This cover closes the front of a warehouse robot between its shell and the floor. Datum: the floor under the middle of the wheel axle; front is −y. 400 a year.

- Continue the shell's lower edge, 103 mm up: 630 mm wide, nose bowed at R811 and reaching y −476, corners R33. The shell's walls lean out 3.5° toward the floor.
- Hang from six M6 threads in faces 103 mm up, at (±70, −445), (±288, −290) and (±288, −135). Screws enter from below.
- Stay 20 mm off the floor.
- Castors at (±235, −365) sweep a 67 mm radius, up to 75 mm high.
- The 180 mm wheels come off sideways; leave 5 mm round them.
- A buzzer with a 29 mm face sits behind the nose, its middle at x 0, 65 mm up, and must be heard.
- A 9 mm contact strip is bonded round the nose, centred 44.5 mm up. Its two-core lead passes inward at x −125.
- It carries only its own weight and scuffs.

A large, shallow cover with almost no load, at 400 a year, suits ABS sheet, thermoformed and then routed. The wall is 4 mm. The 3.5° lean that the shell hands down also lets the part off its tool.

The top turns inward as a 16 mm flange, which stiffens the edge. The screws lie 11 to 12 mm inside that flange, so each gets a tab 28 mm wide that runs 11 mm past the screw's axis. The rest of the top is open, to clear what hangs from the chassis. The holes are 6.6 mm.

The foot ends 25 mm above the floor. The sides stop at y −96, 6 mm clear of the tyre. The nearest inner wall stands 3 mm or more from the castors' sweep.

A slot of 66 × 1.6 mm lets the buzzer's sound out and hardly shows. It lies 70 mm up, 5 mm above the buzzer's middle but still in front of its face. A 14 × 7 mm port behind the contact strip passes its lead, and the strip covers it.

The model, in CadQuery:

```python
"""Skirt."""

import math
import cadquery as cq

WIDTH, NOSE, TAIL = 608, 465, 437  # at deck height
DECK = 280
SEAM = 103
CLEARANCE = 25
BOW_R = 800
NOSE_CORNER = 22
TAIL_CORNER = 60
LEAN = 3.5  # the walls lean out toward the floor
SLOPE = math.tan(math.radians(LEAN))
WALL = 4
BUMPER_LOW = 40
BUMPER_HIGH = 49
BUMPER_LEAD_X, BUMPER_MIDDLE, BUMPER_PORT = -125, (BUMPER_LOW + BUMPER_HIGH) / 2, (14, 7)
SOUND_SLOT, SOUND_Z = (66, 1.6), 70
SKIRT_EDGE = 4.5
SKIRT_FLANGE = 16
SKIRT_TAB = 28
SKIRT_SCREWS = [(side * x, y) for x, y in ((70, -445), (288, -290), (288, -135), (288, 135), (288, 290), (186, 401)) for side in (1, -1)]
ARCH_R = 96  # a wheel comes off through its arch
TRACK = 520
CLEAR = {3: 3.4, 4: 4.5, 5: 5.5, 6: 6.6, 8: 9, 12: 12.5}  # ISO 273 medium, but closer for M12


def plan(z, inset=0):
    """The skin's outline at a height, or one that lies inset inside it."""
    grow = (DECK - z) * SLOPE - inset
    return (
        cq.Sketch()
        .rect(WIDTH + 2 * grow, 2 * BOW_R)
        .push([(0, BOW_R - NOSE)])
        .circle(BOW_R + grow, mode="i")
        .reset()
        .push([(0, TAIL - BOW_R)])
        .circle(BOW_R + grow, mode="i")
        .reset()
        .vertices("<Y")
        .fillet(NOSE_CORNER + grow)
        .reset()
        .vertices(">Y")
        .fillet(TAIL_CORNER + grow)
        .reset()
    )


def skin(low, high, inset, edge):
    """The solid body between two heights, with its top edge rounded."""
    return (
        cq.Workplane("XY", origin=(0, 0, low))
        .placeSketch(plan(low, inset))
        .extrude(high - low, taper=LEAN)
        .faces(">Z")
        .edges()
        .fillet(edge)
    )


def toward_wall(x, y):
    """The way from a screw of the skirts to the nearest wall."""
    return (cq.Vector(x, 0, 0) if abs(x) > TRACK / 2 else cq.Vector(0, y, 0)).normalized()


def skirt_opening():
    """The opening in the skirt's top leaves a flange, with a tab at each screw."""
    opening = cq.Workplane("XY").placeSketch(plan(SEAM, SKIRT_FLANGE)).extrude(DECK)
    edge = opening.faces("<Z").wires().val()
    for x, y in SKIRT_SCREWS:
        outward = toward_wall(x, y)
        center = cq.Vector(x, y, 0) + outward * (SKIRT_TAB / 2)
        size = (2 * SKIRT_TAB - 6, SKIRT_TAB) if abs(outward.x) > 0.5 else (SKIRT_TAB, 2 * SKIRT_TAB - 6)
        tab = cq.Workplane("XY", origin=center.toTuple()).rect(*size).extrude(DECK).edges("|Z").fillet(8)
        opening = opening.cut(tab)
    return (
        opening.edges("|Z")
        .filter(
            lambda e: edge.distance(e) < 0.01
            and min(math.dist((e.Center().x, e.Center().y), p) for p in SKIRT_SCREWS) < SKIRT_TAB
        )
        .fillet(5)
    )


def skirt_slots():
    sound = cq.Workplane("XZ").center(0, SOUND_Z).slot2D(*SOUND_SLOT).extrude(BOW_R)
    bumper = cq.Workplane("XZ").center(BUMPER_LEAD_X, BUMPER_MIDDLE).slot2D(*BUMPER_PORT).extrude(BOW_R)
    return sound.union(bumper)


def skirt_tray():
    """This skirt and the robot's rear skirt are cut from one formed tray; they end at the wheel arches"""
    return (
        skin(CLEARANCE, SEAM, 0, SKIRT_EDGE)
        .cut(skin(CLEARANCE, SEAM - WALL, WALL, 2))
        .cut(skirt_opening())
        .cut(cq.Workplane("XY").pushPoints(SKIRT_SCREWS).circle(CLEAR[6] / 2).extrude(DECK))
    )


front = cq.Workplane("XZ", origin=(0, -ARCH_R, 0)).rect(2 * BOW_R, 2 * BOW_R).extrude(BOW_R)
skirt = skirt_tray().intersect(front).cut(skirt_slots())

result = skirt
```
